A sliding part carries the finger force of a toy from its grip to the shoulder of a claw arm. From the grip's middle, x runs outward along the arm's roll axis, in mm.

- It moves 12.25 outward and is sprung back.
- Inner drive: a 12-tooth gear of module 1.5, centred at x = 16, 13.4 from the axis. It stays put while the arm, with this part, rolls by 180°.
- Outer driven gear: 12 teeth, module 1, 9 wide, centred at (123, 19).
- Guides: a 5.3 bore at x = 34.4 to 36.4, and slots 3.3 wide in the arm from x = 67.6 outward.
- Spring: 6 outside, 0.6 wire, 51 long when free and about 15 when solid. It works at 30 between this part and a wall at x = 108.4.
- A cap with a 10.1 × 3.1 socket is pressed on the outer end at x = 144.
- Worst push: 86 N. It runs wet, without grease. 120,000 a year.

The inner gear must stay in mesh while this part rolls, so its rack there is turned: four rings of teeth round the axis, broken only by a narrow slot above and below, mesh from every side. The outer rack rolls with its gear and is flat, with seven teeth 9 mm wide.

Between them runs a bar of 10 × 3 mm. It is pushed, so it could buckle. Over the 33 mm between guides, and at its windows (4.8 mm of width left), it holds π² × 2700 × 10.8 / 33² = 260 N against 86 N.

The spring lies in a window in the bar, on the axis, so it adds no tilt. Two spigots, 11 and 2.5 mm long, keep it in place while the arm is built. Their tips are 17 mm apart, and the spring can be squeezed to that.

Moulded acetal gives teeth that run without grease. A dot marks the timing, and small ribs at the end grip the cap.

The model, in build123d:

```python
"""Plunger. A bar that carries its spring on two spigots in a window. Its inner rack is turned, so that it stays in mesh as the arm rolls;
the outer one turns the shoulder pinion."""

import math
from build123d import *
from build123d import draft as draft_faces

DRAFT = 1.0
SLIP = 0.1
CRUSH = 0.2
CRUSH_RIB = 0.4
REACH = 120  # length of cutters that run out of a piece
MODULE, GRIP_MODULE, PRESSURE_ANGLE, BACKLASH, RACK_TIP = 1.0, 1.5, 20, 0.16, 0.8
PINION_TEETH = 12
PINION_HALF = 4.5
BAR_HALF, BAR_THICK, RINGS_R, STEM_R, GUIDE_X = 5, 3, 4.4, 2.5, 34.5
TRANSFER_X = 16
HUB_TO = 110
NECK_END = 133
PLUNGER_SPRING = dict(wire=0.6, outer=6, active_coils=22, free_length=51, fitted_length=30)
PLUNGER_SPRING_X, SPRING_SPIGOTS, RACK_FROM, RACK_BACK = 78.4, (11, 2.5), 107.6, 9.5
PLUNGER_END = 146
SHOULDER = (123, 19)
TOP, SIDE, FRONT = Plane.XY, Plane.YZ, Plane.XZ  # heights on FRONT run toward -y
RACK_LINE = SHOULDER[1] - MODULE * PINION_TEETH / 2


def box(u0, u1, v0, v1, r=0):
    return [(u0, v0, r), (u1, v0, r), (u1, v1, r), (u0, v1, r)]


def sketch(points, on=TOP, level=0):
    """A face through corners (u, v) or (u, v, radius)."""
    at, runs = [on.from_local_coords((p[0], p[1], level)) for p in points], []
    for k, p in enumerate(points):
        r, back, ahead = p[2] if p[2:] else 0, (at[k - 1] - at[k]).normalized(), (at[(k + 1) % len(at)] - at[k]).normalized()
        half = math.radians(back.get_angle(ahead)) / 2
        runs.append([at[k] + back * (r / math.tan(half)), at[k] + (back + ahead).normalized() * (r / math.sin(half) - r),
                at[k] + ahead * (r / math.tan(half))] if r else [at[k]])
    edges = []
    for run, following in zip(runs, runs[1:] + runs[:1]):
        edges += [Edge.make_three_point_arc(*run)] if run[1:] else []
        edges += [Edge.make_line(run[-1], following[0])] if (run[-1] - following[0]).length > 1e-6 else []
    return Face(Wire(edges))


def rack(gap, pitch_line, teeth, module=MODULE):
    """The corners (along, across) of rack teeth, counted from the gap at gap."""
    pitch, lean = math.pi * module, math.tan(math.radians(PRESSURE_ANGLE))
    corners = ((-1, -1.25), (-1, RACK_TIP), (1, RACK_TIP), (1, -1.25))
    return [(gap + (k + 0.5) * pitch + side * ((pitch - BACKLASH) / 4 - rise * module * lean), pitch_line + rise * module) for k in teeth
        for side, rise in corners]


def prism(points, start, end, on=TOP, draft=DRAFT, edge=0):
    """The outline at height start, extruded to end and narrowing by the draft; edge rounds that end."""
    way = on.z_dir * math.copysign(1, end - start)
    with BuildPart() as feature:
        extrude(sketch(points, on, start), abs(end - start), dir=way, clean=False)
        if draft:
            draft_faces([f for f in feature.faces() if abs(f.normal_at().dot(way)) < 0.5], Plane(on.origin + on.z_dir * start, z_dir=way), draft)
        if edge:
            fillet(feature.faces().sort_by(Axis(on.origin, way))[-1].edges(), edge)
    return feature.solid()


def bar(points, start=-REACH, end=REACH, on=SIDE):
    return prism(points, start, end, on, 0)


def post(at, d, start, end, on=TOP, draft=DRAFT):
    """A round boss or hole, d across at start and narrowing toward end."""
    plane = Plane(on.from_local_coords((*at, start)), x_dir=on.x_dir + on.y_dir * 0.3, z_dir=on.z_dir * math.copysign(1, end - start))
    length = abs(end - start)
    return Solid.make_cone(d / 2, d / 2 - length * math.tan(math.radians(draft)), length, plane) if draft else Solid.make_cylinder(d / 2, length,
        plane)


def rod(at, d, start, end, on=TOP):
    return post(at, d, start, end, on, 0)


def turned(profile, on=TOP, at=(0, 0), half=False):
    """The profile (radius, height) revolved about the plane's normal; a cone that runs into the axis ends in a small flat."""
    origin, spoke = on.from_local_coords(at), on.x_dir if half else (on.x_dir * 0.3 - on.y_dir).normalized()
    flat = lambda end, near: [(0.7, end[1])] * (not end[0] and end[1] != near[1])
    profile = [profile[0], *flat(*profile[:2]), *profile[1:-1], *flat(*profile[:-3:-1]), profile[-1]]
    with BuildPart() as feature:
        revolve(sketch(profile, Plane(origin, x_dir=spoke, z_dir=spoke.cross(on.z_dir))), Axis(origin, on.z_dir), 180 if half else 360, clean=False)
    return feature.solid()


def one(shape):
    return Compound([s for part in (shape if isinstance(shape, list) else [shape]) for s in part.solids()])


def less(solid, *others):
    return one(solid.cut(*others))


def paired(solids, about=SIDE):
    return [s for solid in solids for s in (solid, solid.mirror(about))]


def pad(*solids):
    add(list(solids))


def cut(*solids):
    add(list(solids), mode=Mode.SUBTRACT)


def timing_dot(at, face, on=TOP):
    """Marks the tooth or the gap that lies in the middle of its mesh when the claw is open."""
    return rod(at, 1, face - 0.3, face + 1, on)


rings, teeth = rack(TRANSFER_X, RINGS_R, range(-3, 1), GRIP_MODULE), rack(SHOULDER[0], RACK_LINE, range(-5, 2))
crest, window_end = (BAR_THICK + SLIP + CRUSH) / 2, PLUNGER_SPRING_X + PLUNGER_SPRING["fitted_length"] + 0.5
ridge = [(PLUNGER_END - back, side * half) for side in (1, -1)
    for back, half in ((5.5, crest), (2.8, crest), (2.1, crest - 0.3))[::side]]  # crush ribs for the cap
spigot = lambda root, tip, way: [(root - way, -1.7), (tip - way * 1.5, -1.7), (tip, -0.8), (tip, 0.8), (tip - way * 1.5, 1.7), (root - way, 1.7)]
with BuildPart() as plunger:
    pad(bar([(GUIDE_X + 3, -1), (GUIDE_X + 12, -BAR_HALF), (PLUNGER_END - 2, -BAR_HALF), (PLUNGER_END - 2, BAR_HALF), (NECK_END, BAR_HALF),
            (NECK_END, RACK_BACK), (RACK_FROM, RACK_BACK), (RACK_FROM, BAR_HALF), (GUIDE_X + 12, BAR_HALF), (GUIDE_X + 3, 1)],
            -BAR_THICK / 2, BAR_THICK / 2, TOP),
        bar([(RACK_FROM, RACK_BACK), (NECK_END, RACK_BACK), (NECK_END, teeth[0][1]), *teeth[:0:-1], (RACK_FROM, teeth[0][1])],
            -PINION_HALF, PINION_HALF, TOP),
        turned([(0, rings[0][0]), *((r, x) for x, r in rings[:-1]), (STEM_R, rings[-1][0]), (STEM_R, GUIDE_X + 6), (1, GUIDE_X + 12),
            (0, GUIDE_X + 12)], SIDE))
    pad(*(bar(ridge, y - CRUSH_RIB / 2, y + CRUSH_RIB / 2, FRONT) for y in (BAR_HALF / 2, -BAR_HALF / 2)))
    cut(less(bar(box(PLUNGER_SPRING_X, window_end, -3.2, 3.2), -2, 2, TOP),
            bar(spigot(PLUNGER_SPRING_X, PLUNGER_SPRING_X + SPRING_SPIGOTS[0], 1), -3, 3, TOP),
            bar(spigot(window_end, window_end - SPRING_SPIGOTS[1], -1), -3, 3, TOP)),
        *(bar(box(x, x + 13, -2.6, 2.6, 1), -2, 2, TOP) for x in (GUIDE_X + 13, GUIDE_X + 28, HUB_TO + 2)),
        *paired([prism(box(rings[0][0] + 1.4, rings[-1][0] - 1, -0.85, 0.85), 6, 0.8)], TOP),
        timing_dot((SHOULDER[0], RACK_BACK + 1.1), PINION_HALF))

result = plunger.part
```
